We need the lugs that carry the sprung bumper of a small indoor cart. Each end of the bumper hoop swings 25° either way on an upright pin, held in an upper and a lower lug. Take the pin's axis as datum.

- Pin bush: 16 mm outside, 11 mm long under its flange.
- Chassis: the front wall's face is 88 mm behind the axis. A 10 mm side plate, its faces 18 and 28 mm inboard, ends 54 mm behind the axis.
- Straight inboard of the axis, the upper lug holds an M6 stop screw at 30 mm, and the lower one an M12 ball plunger at 45 mm.
- Also straight inboard, a switch roller 10 mm across works from 67 mm on; stay clear of it.

Worst load: 250 N sideways on the hoop, 255 mm ahead of the axis, with the stop screw reached. Left and right sides both need a pair: 1,600 lugs a year.

Where the side plate ends, 54 mm behind the axis, the blow makes 250 x 0.309 = 77 N·m, taken here as all in the upper lug, which has the stop screw. A flat 10 mm plate of S235, laser-cut and welded to the chassis, is enough. Its root there is 38 mm wide: 77,000 / (10 x 38² / 6) = 32 N/mm².

The plate is notched round the side plate's front corner, so it can be welded to both the wall and the side plate. The eye has a 14 mm radius, which leaves 6 mm round the bush. The inner edge passes the axis at about 60 mm, clear of the switch roller.

Every lug gets both the M6 and the M12 hole. One part then serves above and below, and turned over it serves on the other side. Welding pulls the plates, so the bush bores are reamed in line with their mates afterwards. Powder coat follows.

The model, in build123d:

```python
"""Hinge lug. Built about the right hinge. The upper lug takes the stop screw, the lower one the ball plunger."""

from build123d import *

GUIDE_BUSH = (14.07, 16, 12, 22, 1)
PLATE_T = 10
SIDE_Y = 280
CHASSIS_X = (-466, 140)
FRONT_WALL_X = -432
HINGE_X = -520
HINGE_Y = 308
LUG_R, LUG_Y = 14, (-58, -70)  # a lug's eye, and its inner edge at the hinge and at the front wall, from the hinge
HINGE_STOP_R = 30
DETENT_R = 45
DETENT = (12, 26, 8, 2.5)


def level(z):
    return Plane.XY.offset(z)


def outline(plane, *points, grow=0):
    """A sketch through points; a third number rounds that corner."""
    with BuildSketch(plane) as sketch:
        Polygon(*[p[:2] for p in points], align=None)
        for p in points:
            if len(p) > 2:
                fillet(sketch.vertices().sort_by_distance(p[:2])[0], p[2])
        if grow:
            offset(amount=grow, kind=Kind.INTERSECTION)
    return sketch.sketch


def rounds(plane, d, *places):
    with BuildSketch(plane) as sketch:
        with Locations(*places):
            Circle(d / 2)
    return sketch.sketch


def pierce(sketch, depth=3000):
    """Cuts the sketch out, depth to both sides of its plane."""
    extrude(sketch, depth, both=True, mode=Mode.SUBTRACT)


with BuildPart() as lug:
    edge, wall, inside = CHASSIS_X[0] - HINGE_X, FRONT_WALL_X - HINGE_X, SIDE_Y - HINGE_Y
    extrude(outline(level(0), (-LUG_R, LUG_Y[0], 10), (wall, LUG_Y[1]), (wall, inside), (edge, inside), (edge, inside + PLATE_T), (LUG_R, 0), (-LUG_R, 0)), PLATE_T / 2, both=True)
    extrude(rounds(level(0), 2 * LUG_R, (0, 0)), PLATE_T / 2, both=True)
    pierce(rounds(level(0), GUIDE_BUSH[1], (0, 0)))
    pierce(rounds(level(0), 6, (0, -HINGE_STOP_R)))
    pierce(rounds(level(0), DETENT[0], (0, -DETENT_R)))

result = lug.part
```
